- Job: tie two upright sheet hangers, which carry a drone's tank, against sideways sway, and hold the tail of the battery that lies between them.
- Datum: body centre, z up, tail toward +y.
- Hangers: inner faces at x ±125.2, M5 holes at y 96, z −48, −92 and −136. They are held at z −58 and carry the tank at z −159.
- Side load at the tank: 1,050 N in a 3 g landing.
- Battery: 174 wide, 7.4 kg, top at z −99 in front and −100.5 at the tail, tail face at y 85. It slides in from the front, nose up. The tail must be held down and cushioned by two rubber buffers, 23 long, with 8 mm stems, at x ±45, z −170.
- Hoses and leads cross above the battery, within x ±72 and up from z −97.
- Tank deck: z −200.
- Wet with crop chemicals; 300 a year.

The hangers are stiff along their faces but weak across them. A sheet standing square to both takes the sway in its own plane. At worst each end sees half of 1,050 N × 0.101 m, or 53 N m. The end screws, 88 mm apart, then carry 600 N, which pulls along them and so bends the flanges. From the edge of a nut to the middle of the web is 9 mm, so 5.4 N m bends some 30 mm of 2 mm sheet, at 270 MPa. The sheet yields at about 190, so a bare flange is too weak. Each flange therefore has a strip of 5052-H32 under its three nuts, 3 mm thick, 106 long and 17 wide, from y 88 to 105, with M5 × 16 screws to suit. That cuts the 9 mm to 4 and the stress in the flange to 120 MPa. Beside the nut, the strip could take the whole 5.4 N m alone, also at 120 MPa. Epoxy holds it in place and keeps crop chemicals out from under it; the nuts carry the load. Sheet of 3 mm throughout would be strong enough too, but its lip would reach up to z −96, 1 mm into the hoses' room.

Apart from the strips, the brace is one piece of 5052-H32, a grade that folds well, cut by laser and bent three times with a 2 mm inside radius. Two flanges meet the hangers. The third fold is a lip, 132 mm wide, that covers the last 12 mm of the battery's top. It stands 1.5 mm above the tail, which lets the battery enter nose up.

The web's front face stands at y 108, so the 23 mm buffers just reach the battery. A notch 144 mm wide above the lip passes hoses and leads. Two windows save weight, and the bottom edge stays 16 mm above the tank.

The model, in CadQuery:

```python
"""Tank brace."""

import math
import cadquery as cq

CLEAR = {3: 3.4, 4: 4.5, 5: 5.5, 6: 6.6}  # clearance holes; each screw that goes into a metal thread without a lock nut gets thread locker
ROOT_SCREW_X = (120, 144, 168)
LEG_ON_ARM = (ROOT_SCREW_X[2], 28)
LEG_X = LEG_ON_ARM[0] / 2 + LEG_ON_ARM[1] * math.sqrt(3) / 2
SOCKET_FLAT = 17
BRACE_T, BRACE_R, BRACE_Y, BRACE_FLANGE_Y, BRACE_Z = 2, 2, 110, 88, (-40, -146, -184)  # top, foot of the flanges and bottom of the brace between the hangers
BRACE_SCREW_Y, BRACE_SCREW_Z, BRACE_NOTCH_HALF = 96, (-48, -92, -136), 72  # hoses and leads pass through its notch
BRACE_STRIP_T = 3  # a flat strip, glued to each flange under its nuts, keeps the flange from bending; it is drawn as one with the sheet
BRACE_LIP_HALF, BRACE_LIP_Y, BRACE_LIP_Z, BUFFER_AT, BUFFER_STEM = 66, 73, -99, (45, -170), 8  # the battery goes under its lip and against two buffers


def side_view(y):
    """The upright plane across the body at y: sketches are in (x, z), and extrude toward -y."""
    return cq.Workplane("XZ", origin=(0, y, 0))


HANGER_X = LEG_X + SOCKET_FLAT


def brace_web(side, lip):
    """The brace's upright sheet, out to side at its flanges and up to lip at its lip."""
    (top, foot, bottom), relief = BRACE_Z, BRACE_LIP_Z - BRACE_R - 3
    half = [(60, bottom, 8), (HANGER_X - 12, foot, 5), (side, foot, 0), (side, top, 0), (BRACE_NOTCH_HALF, top, 6), (BRACE_NOTCH_HALF, relief, 2), (BRACE_LIP_HALF, relief, 2), (BRACE_LIP_HALF, lip, 0)]
    corners = half + [(-x, z, r) for x, z, r in reversed(half)]
    web = side_view(BRACE_Y).polyline([(x, z) for x, z, _ in corners]).close().extrude(BRACE_T)
    for x, z, r in corners:
        if r:
            corner = cq.selectors.NearestToPointSelector((x, BRACE_Y - BRACE_T / 2, z))
            web = web.edges("|Y").edges(corner).fillet(r)
    window = (
        side_view(BRACE_Y)
        .polyline([(8, -116), (96, -116), (72, -150), (8, -150)])
        .close()
        .extrude(BRACE_T)
        .edges("|Y")
        .fillet(6)
    )
    buffers = (
        side_view(BRACE_Y)
        .pushPoints([(s * BUFFER_AT[0], BUFFER_AT[1]) for s in (1, -1)])
        .circle(BUFFER_STEM / 2)
        .extrude(BRACE_T)
    )
    return web.cut(window).cut(window.mirror("YZ")).cut(buffers)


def make_tank_brace():
    """It stands across the two hangers and takes the tank's side load in its plane."""
    outer, (top, foot, _) = BRACE_R + BRACE_T, BRACE_Z
    x, y, z = HANGER_X - outer, BRACE_Y - outer, BRACE_LIP_Z - BRACE_R
    mid_outer, mid_inner = outer * math.sqrt(0.5), BRACE_R * math.sqrt(0.5)
    strip_x = HANGER_X - BRACE_T - BRACE_STRIP_T

    flange = (
        cq.Workplane("XY", origin=(0, 0, foot))
        .moveTo(x, BRACE_Y)
        .threePointArc((x + mid_outer, y + mid_outer), (HANGER_X, y))
        .lineTo(HANGER_X, BRACE_FLANGE_Y)
        .lineTo(strip_x, BRACE_FLANGE_Y)
        .lineTo(strip_x, y - 1)  # the strip stays clear of the bend
        .lineTo(HANGER_X - BRACE_T, y - 1)
        .lineTo(HANGER_X - BRACE_T, y)
        .threePointArc((x + mid_inner, y + mid_inner), (x, BRACE_Y - BRACE_T))
        .close()
        .extrude(top - foot)
    )
    lip = (
        cq.Workplane("YZ")
        .moveTo(BRACE_Y, z)
        .threePointArc((y + mid_outer, z + mid_outer), (y, BRACE_LIP_Z + BRACE_T))
        .lineTo(BRACE_LIP_Y, BRACE_LIP_Z + BRACE_T)
        .lineTo(BRACE_LIP_Y, BRACE_LIP_Z)
        .lineTo(y, BRACE_LIP_Z)
        .threePointArc((y + mid_inner, z + mid_inner), (BRACE_Y - BRACE_T, z))
        .close()
        .extrude(BRACE_LIP_HALF, both=True)
    )
    screws = (
        cq.Workplane("YZ")
        .pushPoints([(BRACE_SCREW_Y, height) for height in BRACE_SCREW_Z])
        .circle(CLEAR[5] / 2)
        .extrude(HANGER_X + 1, both=True)
    )
    return brace_web(x, z).union(flange).union(flange.mirror("YZ")).union(lip).cut(screws)


result = make_tank_brace()
```
